The rake of a grain robot trails on a single round arm, which is clamped to the frame at two places 86.8 mm apart. This part is the lower half of each clamp.

With the datum at the centre of the frame member's top face:

- the member is a steel tube 20 mm wide fore and aft, with a 1 mm wall, and runs across the robot;
- inside it a steel sleeve, 12 mm outside and 9 mm in the bore, stands round the bolt, flush with the top face, so that the bolt can't crush the member;
- the arm is a thin-walled aluminium tube, 32 mm outside, running fore and aft with its axis 40 mm up;
- one vertical M8 bolt passes through member, clamp and arm on the centre line;
- an upper clamp half closes over the arm, its joint face 0.5 mm above the arm's axis.

When the rake catches on a floor joint, each clamp sees up to 420 N sideways, 280 N up or down and 140 N along the arm. The bolt must not flatten the arm. Forty are made a year, for dry outdoor use.

A bolt straight through a thin tube would squash it, so the clamp has to support the wall all round. This half is a block with a half-round seat of 32 mm diameter. It stops 0.5 mm below the arm's axis. With the upper half that leaves a 1 mm gap, so the bolt grips the tube before the halves can meet.

The block is 20 mm long, to match the frame member, and 40 mm wide. Sideways load is the worst: 420 N at 40 mm height tips it with 17 N m. Over half the base width, that asks for about 850 N of bolt tension, or 1,130 N with the 280 N lift. Keeping the block from sliding asks for more: 420 N sideways and 140 N along the arm make 443 N together, which at a friction of 0.2 takes 2,200 N, or about 2,500 N with the lift. An M8 gives that easily.

I mill it from aluminium 6061. The outline, including the seat, is cut with the block on its side; a 9 mm bolt hole is then drilled through the 24 mm of metal below the arm. Forty a year don't justify a casting pattern.

The model, in build123d:

```python
"""Saddle."""

from build123d import *

ON_BASE = (Align.CENTER, Align.CENTER, Align.MIN)
CLEAR = {3: 3.4, 4: 4.5, 5: 5.5, 6: 6.6, 8: 9}
TUBE = 20
WHEEL_D, BEARING_H = 200, 18
WHEEL_Z = WHEEL_D / 2
FRAME_BOTTOM = WHEEL_Z + BEARING_H
FRAME_TOP = FRAME_BOTTOM + TUBE
ARM_D = 32
ARM_Z = 178
SADDLE_W = 40
SADDLE_GAP = 1
SADDLE_RISE = ARM_Z - FRAME_TOP


def holes(points, d, plane=Plane.XY):
    """Circles on a plane, to be extruded as holes."""
    with BuildSketch(plane) as pattern:
        with Locations(*points):
            Circle(d / 2)
    return pattern.sketch


CUT = dict(both=True, mode=Mode.SUBTRACT)
rise = SADDLE_RISE
bolt_hole = CLEAR[8]

with BuildPart() as half:
    Box(SADDLE_W, TUBE, rise - SADDLE_GAP / 2, align=ON_BASE)
    extrude(holes([(0, rise)], ARM_D, Plane.XZ), TUBE, **CUT)
    Hole(bolt_hole / 2)

result = half.part
```
